Behind the upright axis of a bench machine a motor and its plugs need a housing that also holds the moving end of a cable chain. Measured from the middle of the axis housing's back, 104 mm wide, and from the box's underside, the 56.4 mm square motor, on a slide plate 60 wide and 58 deep that moves with it, is centred 35.5 back, can shift 1.5 further, and its drive reaches 81 up; a floor and a cap, 82 apart, have M3 holes 47.5 to each side, at 4.5 and 67.5 back. A plug block 12 wide sits on the left wall's inside. The chain's bracket lies on the rear face with M4 holes at −10 and 2 across, 46.4 up, and pulls with 10 N; its lines come in above it, 70 to 81 up, between −41 and −21 across, and one 3 mm lead in a 10 mm grommet leaves on the left, 55 back and 19 up. Build 300 a year.

The axis housing already closes the front, so three walls are enough: a U-shaped extrusion in 6063-T6, sawn to 82 mm. It keeps the housing's 104 mm width and is 72 deep. With the motor fully back, 2 mm remain between its slide plate and the rear wall. Each side keeps 21 mm beside the motor, room for the 12 mm plug block.

The side walls are 2.5 mm. The rear wall is 4 mm, because the bracket's M4 screws thread straight into it. Four screw ports in the section serve both the cap and the floor.

The lines enter through a notch 26 wide and 16 deep, milled down from the top edge. A rubber edge strip, glued in and 1 mm thick, keeps the milled edge off them and leaves 24 mm of width for their 20. Being open, it lets finished cables with their plugs be laid in before the cap goes on. The front edges stop 0.3 mm short of the housing.

CAD program (build123d, mm):

```python
"""Z motor box."""

import math
from collections import namedtuple
from build123d import *

PORT_D, PORT_SLIT, PORT_BOSS = 3.3, 1.6, 4  # defaults of ports(), for M4; this box's ports are M3 and give their own sizes
COLUMN_TOP = 508
CHAIN_PITCH = 19
CHAIN_H = 18
CHAIN_BEND = 7
CHAIN_UPPER = 10
CHAIN_LOOP_X = 193
CHAIN_R = CHAIN_PITCH / (2 * math.sin(math.pi / (2 * CHAIN_BEND)))
CHAIN_Z = COLUMN_TOP + CHAIN_H / 2
CHAIN_MOVING_X = CHAIN_LOOP_X - CHAIN_UPPER * CHAIN_PITCH
CHAIN_SCREW_BACK = 13
LEAD_HOLE = 10
HEAD_X = -6
Z_FOOT = 324
Z_HALF = 52
Z_L = 285
BOX_D = 72
BOX_H = 82
BOX_WALL = 2.5
BOX_REAR = 4
BOX_PORT_X, BOX_PORTS_Y = 47.5, (4.5, 67.5)
VACUUM_LEAD_Y = 55
VACUUM_LEAD_Z = 222
UP = (0, 0, 1)
DOWN = (0, 0, -1)
LEFT = (-1, 0, 0)
RIGHT = (1, 0, 0)
BACK = (0, 1, 0)
BOTH = (-1, 1)
PITCH = {3: 0.5, 4: 0.7, 5: 0.8, 6: 1}
DRILL_POINT = 0.3  # a 118 degree drill's tip, in diameters
Holes = namedtuple("Holes", "kind way points d depth through head sink short", defaults=(True, None, 0, False))  # way: out of the face they start in
Pocket = namedtuple("Pocket", "place w h r depth through", defaults=(True,))  # a rounded rectangle, down from its place


def tapped(m, way, points, depth, through=False, short=False):
    return Holes("tap", way, points, m, depth, through, short=short)


def drilled(d, way, points, depth, through=True):
    return Holes("drill", way, points, d, depth, through)


def core_depth(holes):
    """A blind thread's core hole runs on under the tap; a short one, close under a face, only as far as the tap needs."""
    return holes.depth + (1.5 if holes.short else 2) * PITCH[holes.d]


def facing(point, way, along=None):
    """A place whose z points along way."""
    return Plane(point, x_dir=along or (BACK if abs(way[0]) > 0.9 else RIGHT), z_dir=way).location


def grid(xs, ys, zs):
    return [(x, y, z) for x in xs for y in ys for z in zs]


def pair(size, about=0):
    return (about - size, about + size)


def shape(corners):
    """A sketch through corners (a, b) or (a, b, radius)."""
    with BuildSketch() as flat:
        with BuildLine():
            Polyline(*[c[:2] for c in corners], close=True)
        make_face()
        for radius in {c[2] for c in corners if len(c) > 2 and c[2]}:
            spots = [Vector(c[:2]) for c in corners if c[2:] == (radius,)]
            fillet([v for v in flat.vertices() if any((Vector(v) - s).length < 1e-6 for s in spots)], radius)
    return flat.sketch


def symmetric(half):
    return [*half, *[(-c[0], *c[1:]) for c in half[::-1]]]


def prism(sketch, plane, length, mode=Mode.ADD):
    extrude(plane * sketch, amount=length, dir=plane.z_dir, mode=mode)


def turned(corners):
    """A solid of revolution about z from corners (r, z)."""
    with BuildPart() as body:
        revolve(Plane.XZ * shape(corners), Axis.Z)
    return body.part


def drill(*patterns, pointed=False):
    for h in patterns:
        r = h.d / 2
        if h.head:
            mouth = [(h.head[0] / 2, 0), (h.head[0] / 2, -h.head[1]), (r, -h.head[1])]
        else:
            mouth = [(h.sink / 2, 0), (r, r - h.sink / 2)] if h.sink else [(r, 0)]
        end = [(r, -h.depth)]
        if h.kind == "tap" and not h.through:
            end += [((h.d - PITCH[h.d]) / 2, -h.depth), ((h.d - PITCH[h.d]) / 2, -core_depth(h))]
        if h.kind == "ream" and not h.through:
            end += [(r - 0.1, -h.depth)]
        tip = DRILL_POINT * 2 * end[-1][0] * (pointed or h.kind == "ream" and not h.through)
        cutter = turned([(0, 0), *mouth, *end, (0, end[-1][1] - tip)])
        with Locations(*[facing(p, h.way) for p in h.points]):
            add(cutter, mode=Mode.SUBTRACT)


def rounded(w, h, r):
    with BuildSketch() as flat:
        if w == h == 2 * r:
            Circle(r)
        elif min(w, h) <= 2 * r:
            SlotOverall(max(w, h), min(w, h), rotation=90 * (h > w))
        else:
            RectangleRounded(w, h, r) if r else Rectangle(w, h)
    return flat.sketch


def sink(*pockets):
    for p in pockets:
        prism(rounded(p.w, p.h, p.r), Plane(p.place), -p.depth, Mode.SUBTRACT)


def ports(spots, d=PORT_D, boss=PORT_BOSS, slit=PORT_SLIT):
    """Screw ports in a section: (a, b, the angle toward which the slit opens)."""
    with Locations(*[s[:2] for s in spots]):
        Circle(boss)
        Circle(d / 2, mode=Mode.SUBTRACT)
    with Locations(*[Location((a, b, 0), turn) for a, b, turn in spots]):
        Rectangle(boss + 0.2, slit, align=(Align.MIN, Align.CENTER), mode=Mode.SUBTRACT)


def lines(spots, width=1.2):
    """Fine vee lines along a profile's face."""
    with Locations(*spots):
        RegularPolygon(width / 2, 4, mode=Mode.SUBTRACT)


BOX_Z0 = Z_L - BOX_H
BRACKET_X = CHAIN_MOVING_X - CHAIN_SCREW_BACK - HEAD_X
BRACKET_Z = CHAIN_Z + 2 * CHAIN_R - CHAIN_H / 2 - Z_FOOT
box_ports = lambda z: grid(pair(BOX_PORT_X), BOX_PORTS_Y, [z])
BOX_HOLES = {
    "top": tapped(3, UP, box_ports(BOX_H), 8),
    "floor": tapped(3, DOWN, box_ports(0), 8),
    "bracket": tapped(4, BACK, grid(pair(6, BRACKET_X), [BOX_D], [BRACKET_Z - 20 - BOX_Z0]), BOX_REAR, True),
    "switch lead": drilled(LEAD_HOLE, LEFT, [(-Z_HALF, VACUUM_LEAD_Y, VACUUM_LEAD_Z - BOX_Z0)], BOX_WALL),
}
BOX_LOOM = Pocket(facing((-30, BOX_D, BOX_H), BACK), 26, 32, 4, BOX_REAR)


def z_box_section():
    with BuildSketch() as section:
        add(shape(symmetric([(Z_HALF - BOX_WALL, BOX_D - BOX_REAR), (Z_HALF - BOX_WALL, 0.3), (Z_HALF, 0.3), (Z_HALF, BOX_D, 1.5)])))
        ports([(hand * BOX_PORT_X, y, 90 + hand * turn) for hand in BOTH for y, turn in zip(BOX_PORTS_Y, (90, 135))], 2.5, 3.4, 1.3)
        lines([(x, y) for x in pair(Z_HALF) for y in (8, BOX_D - 8)], 1)
    return section.sketch


with BuildPart() as box:
    prism(z_box_section(), Plane.XY, BOX_H)
    sink(BOX_LOOM)
    drill(*BOX_HOLES.values())

result = box.part
```
